Cables enter a robot's hollow forearm through the rear end of a steel gear hub. The hub rolls ±300° while the cables outside stay put, so they bend and rub at its edge all day. Protect them.

The hub's end face is the datum. Its bore is 108 mm, its outside 119 mm at the end. Three M5 threads run radially through its wall, 120° apart and 5.5 mm in from the end face; set screws 8 mm long sit in them, 0.3 mm below the outside. Deeper in the forearm the cables pass a 68 mm way, which should remain the narrowest place. The cables come in from the side, at a steep angle.

The only load is their rubbing and a light tug. A gearbox nearby keeps it warm. 1,500 a year, replaceable without opening the gearbox.

Moving cables wear on a steel edge, so they get a smooth liner of acetal, which slides well dry.

The liner reaches 28 mm into the hub at 107.7 mm diameter, an easy fit in 108 when cold. Acetal grows about 0.01 mm per degree more than the steel at this size, so the play is gone once both are some 30 °C warmer. It then sits tight, which does no harm, but it should be changed cold. An 8 mm flange of 119 mm covers the hub's whole end face. The bore is 90 mm at its narrowest, well above the 68 mm way further in. It opens to 96 and then to 112 mm at the outer end, so cables from the side bend over two slopes instead of one edge. Plain slopes would start and end in sharp ridges at 90, 96 and 112 mm, and the cables would rub on those, so all three are rounded to a radius of 5 mm. The outermost rounding runs out at 115 mm on the end face. The inner end also opens to 96 mm, so cables slide over it when they are pulled back. Outside that a flat rim is left, nearly 5 mm wide, where a plug can catch; guide plugs past it by hand.

Three 5.2 mm pockets, nearly 3 mm deep, take the tips of the set screws. These hold the liner both ways, and at least 4 mm of wall is left under them.

It is turned from tube. Walls of about 9 mm would sink or hold voids if moulded.

The model, in build123d:

```python
"""Bell mouth. Its z runs along the hub's axis and out of the hub, whose end face lies at z = 380 (GEAR_4_END - 2)."""

import math
from collections import namedtuple
from build123d import *

STOCK, DRAFT = 3, 2  # machining stock and draft for cast parts; neither shapes this one
LEAD = 1  # lead-in chamfer
GEAR_4_END = 382
HUB_END = 119
HUB_BORE = 108
X = Vector(1, 0, 0)
Y = Vector(0, 1, 0)


def on(at, along, across=None):
    """A place at that point, with its z along that way."""
    along = Vector(along).normalized()
    across = Vector(across) if across is not None else (Y if abs(along.X) > 0.9 else X)
    return Plane(tuple(at), x_dir=(across - along * across.dot(along)).normalized(), z_dir=along).location


def up(height):
    return Pos(0, 0, height)


WORLD = Location()
ALONG_X = on((0, 0, 0), X)


def rounded(corners):
    """A polygon (x, y, radius) as the circles that round it; a hollow corner's radius comes out negative."""
    points = [Vector(*c[:2]) for c in corners]
    sense = math.copysign(1, sum(a.cross(b).Z for a, b in zip(points, points[1:] + points[:1])))
    circles = []
    for k, corner in enumerate(corners):
        back, ahead = (points[k - 1] - points[k]).normalized(), (points[(k + 1) % len(points)] - points[k]).normalized()
        radius = corner[2] if len(corner) > 2 else 0
        centre = points[k] + (back + ahead).normalized() * radius / math.sin(math.radians(back.get_angle(ahead) / 2))
        circles.append((centre.X, centre.Y, math.copysign(radius, sense * ahead.cross(back).Z)))
    return circles if sense > 0 else circles[::-1]


def outline(circles, inset=0.0):
    """The face inside a belt that runs anticlockwise round circles (x, y, radius)."""
    circles = [(Vector(x, y), r - inset) for x, y, r in circles]
    runs = []
    for (a, ra), (b, rb) in zip(circles, circles[1:] + circles[:1]):
        normal = (b - a).normalized().rotate(Axis.Z, -math.degrees(math.acos((ra - rb) / (b - a).length)))
        runs.append((a + normal * ra, b + normal * rb))
    edges = []
    for (before, start), (end, after) in zip(runs[-1:] + runs, runs):
        if (end - start).length > 1e-6:
            edges.append(Edge.make_tangent_arc(start, start - before, end))
        edges.append(Edge.make_line(end, after))
    return Face(Wire(edges))


def oblong(x0, x1, y0, y1, radius):
    return rounded([(x0, y0, radius), (x1, y0, radius), (x1, y1, radius), (x0, y1, radius)])


def slab(plane, circles, height, edge=0.0, draft=DRAFT, inset=0.0):
    """A drafted extrusion with its far edge rounded."""
    face = outline(circles, inset) if len(circles) > 1 else Face(Wire.make_circle(circles[0][2] - inset, Plane(circles[0][:2])))
    face = plane * (face if height > 0 else -face)
    solid = Solid.extrude_taper(face, plane.z_dir * height, draft) if draft else Solid.extrude(face, plane.z_dir * height)
    return solid.fillet(edge, solid.faces().sort_by(Axis(plane.origin, plane.z_dir * height))[-1].edges()) if edge else solid


def revolved(corners, place=WORLD):
    """A solid about the place's z from a section of corners (radius, height, rounding)."""
    return place * Solid.revolve(Plane.XZ * outline(rounded(corners)), 360, Axis.Z)


def filled(profile):
    """A profile from end to end, closed along the axis."""
    return [(0, profile[0][1]), *profile, (0, profile[-1][1])]


def stepped(start, *steps, lead=0.5, bore=False):
    """A turned face from (diameter, to) steps, as (radius, z) points with a chamfer on each edge. A third size is the length of a cone down to that step."""
    points, sign = [], -1 if bore else 1
    for k, (across, end, *cone) in enumerate(steps):
        low = k == 0 or sign * (across - steps[k - 1][0]) > 2.5 * lead
        high = k == len(steps) - 1 or sign * (across - steps[k + 1][0]) > 2.5 * lead and len(steps[k + 1]) == 2
        r = across / 2
        points += [(r - sign * lead, start), (r, start + lead)] if low else [(r, start + sum(cone))]
        points += [(r, end - lead), (r - sign * lead, end)] if high else [(r, end)]
        start = end
    return points


Turned = namedtuple("Turned", "outside inside", defaults=[None])


def section(shape):
    """The half section of a turned piece, to be revolved about z."""
    return Plane.XZ * outline(rounded(shape.outside + shape.inside[::-1] if shape.inside else filled(shape.outside)))


Flat = namedtuple("Flat", "place long wide over", defaults=[2 * STOCK])  # a milled face
Drilled = namedtuple("Drilled", "place across deep thread tapped reamed", defaults=[0, 0, False])
FLAT_CORNER = 9.525  # the end mill's radius


def cutter(cut):
    if isinstance(cut, Flat):
        return cut.place * slab(Plane.XY, oblong(-cut.long / 2, cut.long / 2, -cut.wide / 2, cut.wide / 2, FLAT_CORNER), cut.over, draft=0)
    r = cut.across / 2
    if isinstance(cut, Drilled):
        mouth = [(cut.thread / 2, 1), (cut.thread / 2, -cut.tapped), (r, -cut.tapped)] if cut.thread else [(r, 1)]
        return revolved([(0, 1), *mouth, (r, -cut.deep), (0, -cut.deep - r * math.tan(math.radians(31)))], cut.place)
    if cut.inner:
        inner = cut.inner / 2
        wall = [(inner - cut.lead, cut.over), (inner - cut.lead, 0), (inner, -cut.lead)] if cut.lead else [(inner, cut.over)]
        return revolved([*wall, (inner, -cut.deep), (r, -cut.deep), (r, cut.over)], cut.place)
    wall = [(r, -cut.lead), (r + cut.lead, 0), (r + cut.lead, cut.over)] if cut.lead else [(r, cut.over)]
    return revolved(filled([(r, -cut.deep), *wall]), cut.place)


def machined(cuts):
    """The cutters of these features, to be subtracted."""
    return [cutter(cut) for cut in cuts]


BELL_SCREWS = [ALONG_X * Rot(0, 0, angle) * on((HUB_END / 2, 0, GEAR_4_END - 7.5), X) for angle in (0, 120, 240)]
BELL_MOUTH = Turned(stepped(GEAR_4_END - 30, (HUB_BORE - 0.3, GEAR_4_END - 2), (HUB_END, GEAR_4_END + 6), lead=LEAD), [(48, GEAR_4_END - 30), (45, GEAR_4_END - 24), (45, GEAR_4_END - 8, 5), (48, GEAR_4_END, 5), (56, GEAR_4_END + 6, 5)])  # the flare's ridges are rounded, as the cables rub there


def bell_mouth_cuts():
    """Pockets for the tips of its set screws."""
    return [Drilled(ALONG_X.inverse() * place * up((HUB_BORE - HUB_END) / 2), 5.2, 3) for place in BELL_SCREWS]


shape = BELL_MOUTH
cuts = bell_mouth_cuts()

with BuildPart() as piece:
    revolve(section(shape), Axis.Z)
    if cuts:
        add(machined(cuts), mode=Mode.SUBTRACT)

result = piece.part
```
